A gearmotor lies on a circuit board and drives a wheel directly. Design what holds it down. Datum: the board's top face, on the line through two 2.2 mm holes that lie 10.1 mm either side of the motor's axis; outboard is positive.

M2 x 12 screws come up through the 1.6 mm board. The motor is 12 mm wide and 10 high. It runs from -10.2 to its face plate at 13.8. The last 9 mm is an open gearbox, with a free gap between two of its plates from 5.6 to 7.8. Inboard of the gearbox is a can with flat top and bottom and sides rounded to 12 mm diameter.

The turning hub begins at 9.1. The wheel's middle is at 17.5, where a leaning hand can push up with 50 N. The motor must not slide when a wheel is pressed on or pulled off. 6,000 a year, indoors.

The wheel's push tries to lever the motor up about its inner end: 50 × 27.7/10.2 = 136 N on the two screws together. The bracket is therefore a closed arch over the motor, with an ear and a screw on each side.

It is moulded in ABS, which gives the key and nut pockets at no extra work. The side walls are about 1.5 mm thick and 12.5 long, so they carry the straight pull at under 4 MPa. But the screws stand 3.1 mm outside the middle of the walls. Unless the screws hold the ears flat on the board, each wall also bends: 68 × 3.1 = 211 N mm on 12.5 × 1.53²/6 = 4.9 mm³ is 43 MPa, about where ABS yields. The ears have only 1.5 mm under each nut. Walls and ears are the weak spots and need a test, with 50 N up at the wheel, before the mould is made.

The channel is 9.8 mm high for a 10 mm motor. The feet start 0.2 mm off the board, and the screws squeeze the motor tight. A 1.9 mm key drops 0.7 mm between the gearbox plates and stops it sliding. At the inner end a saddle fits the can's round sides. The arch ends at 7.7 mm, clear of the hub.

The model, in build123d:

```python
"""Motor bracket. z = 0 is under its feet, 0.2 mm above the board; y = 0 runs through the screws, +y outboard."""

from math import radians, tan
from build123d import *

BASE = (Align.CENTER, Align.CENTER, Align.MIN)
HANG = (Align.CENTER, Align.CENTER, Align.MAX)
DRAFT, ROOT_R = 1, 0.5  # mouldings
M2_HOLE = 2.2
M2_NUT_POCKET = 4.1  # across flats
TRACK = 88
HUB_W = 11.2
MOTOR_W = 12
MOTOR_H = 10
GEARBOX_L = 9
SHAFT_L = 9.3
PLATE_T = 0.8
FACE_Y = TRACK / 2 + HUB_W / 2 - SHAFT_L
BRACKET_Y, BRACKET_IN, BRACKET_OUT, BRACKET_W, BRACKET_H = 26.5, 4.8, 7.7, 15.6, 11.6
EAR_X, EAR_R, EAR_H, EAR_SEAT = 10.1, 3.4, 3, 1.5
KEY_W, KEY_H = 1.9, 0.7  # drops between the gearbox plates
BRACKET_NIP = 0.2  # the feet stand this far off the board, so that the screws squeeze the motor
ROOF_H = MOTOR_H - BRACKET_NIP


def motor_channel():
    """The bracket's room for the 12 x 10 gearmotor, across the motor's axis."""
    with BuildSketch() as channel:
        top = MOTOR_W / 2 + 0.1
        foot = top + ROOF_H * tan(radians(DRAFT))
        Polygon((-foot, 0), (foot, 0), (top, ROOF_H), (-top, ROOF_H), align=None)
        fillet(channel.vertices().group_by(Axis.Y)[-1], ROOT_R)
    return channel.sketch


with BuildPart() as bracket:
    with BuildSketch():
        with Locations((0, -BRACKET_IN)):
            Rectangle(BRACKET_W, BRACKET_IN + BRACKET_OUT, align=(Align.CENTER, Align.MIN))
    extrude(amount=BRACKET_H, taper=DRAFT)
    fillet(bracket.edges().group_by(Axis.Z)[-1].filter_by(Axis.Y), 1.5)
    with BuildSketch():
        SlotCenterToCenter(2 * EAR_X, 2 * EAR_R)
    extrude(amount=EAR_H, taper=DRAFT)
    extrude(Plane.XZ * motor_channel(), amount=BRACKET_W, both=True, mode=Mode.SUBTRACT)
    with Locations((0, FACE_Y - BRACKET_Y - GEARBOX_L + PLATE_T + KEY_W / 2, ROOF_H)):
        Box(MOTOR_W + 1, KEY_W, KEY_H, align=HANG)
    with BuildSketch(Plane.XZ.offset(BRACKET_IN - 0.2)):  # saddle on the can's round sides
        with Locations((0, ROOF_H)):
            Rectangle(MOTOR_W + 1, 2.8, align=(Align.CENTER, Align.MAX))
        with Locations((0, ROOF_H - MOTOR_H / 2)):
            Circle(MOTOR_W / 2 + 0.1, mode=Mode.SUBTRACT)
    extrude(amount=-2)
    with GridLocations(2 * EAR_X, 0, 2, 1):
        Cylinder(M2_HOLE / 2, EAR_H, align=BASE, mode=Mode.SUBTRACT)
    with BuildSketch(Plane.XY.offset(EAR_SEAT)):  # ISO 4032 M2 nut
        with GridLocations(2 * EAR_X, 0, 2, 1):
            RegularPolygon(M2_NUT_POCKET / 2, 6, major_radius=False, rotation=30)
    extrude(amount=EAR_H - EAR_SEAT, mode=Mode.SUBTRACT)

result = bracket.part
```
